Thirteen copper segments, 12.5 mm long, form an 11 mm drum on which two brushes run at up to 3,600 rpm. They start as one shell of 8.5 mm bore with 13 dovetail grooves, 0.8 mm wide at the mouth, 1.5 mm at the root and 0.55 mm deep, one at each future joint. A core has to hold and insulate them on a 5.995 mm shaft. It starts against the winding's plate, the datum, and has to back a shim of 8 mm outside diameter whose face is at 14.6 mm, with 0.1 mm left free. Wires are soldered to the copper, and the winding beside it reaches 150 °C. The need is 40,000 a year.

Soldering heat and the need for insulation point to a thermoset, so glass-filled phenolic is injection moulded into the copper shell. It fills the dovetails, and each one then anchors the edges of two neighbouring segments. At 3,600 rpm a segment of 0.2 g pulls outward with less than 0.2 N, so the anchors have ample reserve.

Shell and core are slit together, 0.5 mm wide and 0.9 mm deep from the 11 mm surface. The slit passes through the 0.7 mm of copper over each groove and 0.2 mm into the resin, so no copper bridge remains.

The bore is turned to 5.97 mm, a 0.025 mm press on the shaft, with a chamfer at the plate end. Beyond the copper a nose of 8.2 mm runs on for 2 mm to 14.5 mm, where it backs the shim.

The part in CadQuery (millimetres):

```python
"""Commutator hub."""

import math
import cadquery as cq

BODY_L = 71
EDGE = 0.3  # edge break and lead-in
BEARING_W = 5
BEARING_SINK = 0.2
BEARING_SEAT_L = BEARING_W + BEARING_SINK
SHIM_T = 0.2
END_PLAY = 0.1  # set by the choice of shims, from 0.1 to 0.5 thick
BOSS_L = 2
SHAFT_D = 5.995
COILS = 13
WINDING_L = 43.5
WINDING_AT = 7.5
COIL_STEP = 360 / COILS
DRUM_D, DRUM_PRESS, DRUM_NOSE_D = 11, 0.025, 8.2
SEGMENT_T, SEGMENT_L, SLIT_W, SLIT_DEPTH = 1.25, 12.5, 0.5, 0.9
ANCHOR_MOUTH, ANCHOR_W, ANCHOR_DEPTH = 0.8, 1.5, 0.55
SHELL_BORE = DRUM_D - 2 * SEGMENT_T
FRONT_BEARING_AT, REAR_BEARING_AT = BEARING_SINK - BOSS_L, BODY_L - BEARING_SEAT_L
SHIMS_AT = (FRONT_BEARING_AT - SHIM_T, REAR_BEARING_AT - SHIM_T, REAR_BEARING_AT + BEARING_W)
DISC_AT = WINDING_AT + WINDING_L
DRUM_L = SHIMS_AT[1] - END_PLAY - DISC_AT


def shell_grooves():
    """The corners of the dovetail grooves in the shell's bore. The resin in each anchors two segments."""
    side = [(SHELL_BORE / 2 - ANCHOR_DEPTH / 10, ANCHOR_MOUTH / 2), (SHELL_BORE / 2 + ANCHOR_DEPTH, ANCHOR_W / 2)]
    groove = [(x, -y) for x, y in side] + side[::-1]
    corners = []
    for k in range(COILS):
        angle = math.radians((k + 0.5) * COIL_STEP)
        c, s = math.cos(angle), math.sin(angle)
        corners += [(x * c - y * s, x * s + y * c) for x, y in groove]
    return corners


def drum_slits():
    return (
        cq.Workplane("XY")
        .polarArray(DRUM_D / 2, COIL_STEP / 2, 360, COILS)
        .rect(2 * SLIT_DEPTH, SLIT_W)
        .extrude(SEGMENT_L)
    )


bore = SHAFT_D - DRUM_PRESS
anchors = cq.Workplane("XY").polyline(shell_grooves()).close().extrude(SEGMENT_L)
# The nose backs the shim in front of the rear bearing; a push on the shaft reaches the front bearing first.
nose = cq.Workplane("XY").circle(DRUM_NOSE_D / 2).extrude(DRUM_L)

hub = (
    cq.Workplane("XY")
    .circle(SHELL_BORE / 2)
    .extrude(SEGMENT_L)
    .union(anchors)
    .cut(drum_slits())
    .union(nose)
    .cut(cq.Workplane("XY").circle(bore / 2).extrude(DRUM_L))
)

result = hub.faces("<Z").edges(cq.selectors.RadiusNthSelector(0)).chamfer(EDGE)
```
